- White light on top of an underwater vehicle, seen from all sides when it lies at the surface.
- Datum: the outer face of the deck, which is plastic, 4 mm thick and nearly flat there. A 16.4 mm hole goes through it.
- Light source: a 5 mm LED, 8.6 mm long with a 5.8 mm collar, put in from below and potted.
- Under the deck a channel 34 mm wide is free down to 24 mm below the datum.
- A tether may slide over it. It goes to 40 m, where the sea presses with 4 bar.
- Sun and sea water.
- 2 a year.

Opal acrylic spreads a single LED's light over the whole dome and stands sun and sea. Every surface is round about one axis, so it is turned from rod: the stem first, then the dome while the stem is held, then polished.

The cap is 50 mm wide and 14 mm high, with a 2 mm edge and a 32 mm radius above it, so a line slides over. It is solid but for the LED's hole, and 4 bar has no thin wall to press in.

An M16 x 1.5 stem, 13 mm long, passes the 4 mm deck and leaves 9 mm for an 8 mm nut. The thread ends in a relief 13.8 mm in diameter, inside the deck's thickness, so the cap can seat flat. A 6 mm hole, 18 mm deep, brings the LED's tip 4.6 mm above the deck.

The part in CadQuery (millimetres):

```python
"""Beacon dome."""

import math

import cadquery as cq

BEACON_D, BEACON_H, BEACON_EDGE = 50, 14, 2
BEACON_STEM, BEACON_STEM_L, BEACON_RELIEF, BEACON_BORE = 16, 13, (13.8, 2.5), (6, 18)  # M16 x 1.5

BEACON_RISE = BEACON_H - BEACON_EDGE
BEACON_R = ((BEACON_D / 2) ** 2 + BEACON_RISE ** 2) / (2 * BEACON_RISE)

stem, neck = BEACON_STEM / 2, BEACON_RELIEF[0] / 2
half_angle = math.asin(BEACON_D / 2 / BEACON_R) / 2
arc_mid = (BEACON_R * math.sin(half_angle), BEACON_H - BEACON_R * (1 - math.cos(half_angle)))

dome = (
    cq.Workplane("XZ")
    .moveTo(0, BEACON_H)
    .lineTo(0, -BEACON_STEM_L)
    .lineTo(stem - 1.1, -BEACON_STEM_L)
    .lineTo(stem, 1.1 - BEACON_STEM_L)
    .lineTo(stem, -BEACON_RELIEF[1])
    .lineTo(neck, -BEACON_RELIEF[1])
    .lineTo(neck, 0)
    .lineTo(BEACON_D / 2, 0)
    .lineTo(BEACON_D / 2, BEACON_EDGE)
    .threePointArc(arc_mid, (0, BEACON_H))
    .close()
    .revolve(360, (0, 0, 0), (0, 1, 0))
)
bore = cq.Workplane("XY", origin=(0, 0, -BEACON_STEM_L)).circle(BEACON_BORE[0] / 2).extrude(BEACON_BORE[1])

result = dome.cut(bore)
```
